A classroom robot reads a taped line with a small sensor board under its lower deck. This part sets the board's height and protects its optics. One per robot, 50 a year.

Datum: the deck's underside, floor 18 mm below; y back from the chest's front; x from the midline.
- Board: 14 wide, 1.6 thick, y -7 to 25, with an M3 hole at y 18. It is slid in from the front.
- Optics: y -5.9 to -0.1, reaching 7 below the board. They are to stand 3 to 4 mm off the floor.
- On top of the board, within x ±5.2 and y -3 to 10.5, parts stand up to 7 high, and the deck is open above them. A plug's bar starts at y 22.46.
- The deck offers two 2.2 mm holes at x ±7.5, y 18, and a captive M3 nut at x 0, y 18.
- If the robot tips forward, its 4.4 N must not land on the optics.

The part is a spacer, a guide and a bumper, at three different heights, so I print it in PETG. It prints on the face that meets the deck, with the bumper uppermost.

The spacer is 6 mm thick. With the 1.6 mm board and 7 mm optics, that leaves 18 - 14.6 = 3.4 mm to the floor. Its plan is a fork 22 mm wide. An 11 mm throat, open to the front, clears the parts on the board, and the back ends at y 22.4, just short of the plug's bar.

An arch stands just behind the optics, at y 1 to 6. Its opening is 14.5 mm wide, so it keeps the board straight with 0.25 mm each side. Bevelled upper corners shorten the printer's bridge. The arch's bar reaches 16 mm down, 2 mm off the floor, and touches first. Under 4.4 N the 3 mm bar sees 4.4 × 14.5/4/(5 × 3²/6) = 2 MPa, a little more with its lower edges rounded.

Two 1.6 mm pilot holes take 2 mm tapping screws from the deck, and a 3.4 mm hole passes the board's screw.

The part in CadQuery (millimetres):

```python
"""Sensor fork. Sets the line sensor's height. Its skid is an arch round the board, which keeps the board straight and meets the floor before the optics do.
z = 0 lies against the sole, and z points to the floor."""

import cadquery as cq

CORNER_R = 1
M3_CLEAR = 3.4
PILOT = 1.6  # for a 2 mm tapping screw in plastic
LEGS_W, LEG_GAP = 45, 11
SOLE_Z = 18
FOOT_W = 11.5
FORK_W, FORK_T, FORK_FRONT, FORK_BACK, FORK_THROAT = LEGS_W - 2 * FOOT_W, 6, -4, 22.4, 12.5
FORK_SCREW_X = 7.5
SKID_Y, SKID_T, SKID_Z, SKID_W, SKID_BAR, SKID_BEVEL = 1, 5, 2, 12, 3, 2.2  # the fork's skid, behind the sensor's head
POCKET_PLAY = 0.25
SENSOR_BOARD = (14, 32)
SENSOR_HOLE_Y = 18


def pair(x, y):
    """A place and its mirror image."""
    return [(-x, y), (x, y)]


def symmetric(half):
    """An outline from its right half, listed upward."""
    return [*half, *[(-x, y) for x, y in reversed(half)]]


deep, gate = SOLE_Z - SKID_Z, SENSOR_BOARD[0] / 2 + POCKET_PLAY
roof, bevel = deep - SKID_BAR, (FORK_W - SKID_W) / 2

plate = (
    cq.Workplane("XY")
    .polyline(symmetric([(LEG_GAP / 2, FORK_THROAT), (LEG_GAP / 2, FORK_FRONT), (FORK_W / 2, FORK_FRONT), (FORK_W / 2, FORK_BACK)]))
    .close()
    .extrude(FORK_T)
    .edges("|Z")
    .fillet(CORNER_R)
)
skid = (
    cq.Workplane("XZ", origin=(0, SKID_Y, 0))
    .polyline(symmetric([(gate - SKID_BEVEL, roof), (gate, roof - SKID_BEVEL), (gate, FORK_T), (FORK_W / 2, FORK_T), (FORK_W / 2, deep - bevel), (SKID_W / 2, deep)]))
    .close()
    .extrude(-SKID_T)
    .edges("|X")
    .edges(">Z")
    .fillet(SKID_BAR / 2)
)
fork = (
    plate.union(skid)
    .copyWorkplane(cq.Workplane("XY", origin=(0, 0, FORK_T)))
    .pushPoints([(0, SENSOR_HOLE_Y)])
    .hole(M3_CLEAR)
    .pushPoints(pair(FORK_SCREW_X, SENSOR_HOLE_Y))
    .hole(PILOT)
)

result = fork
```
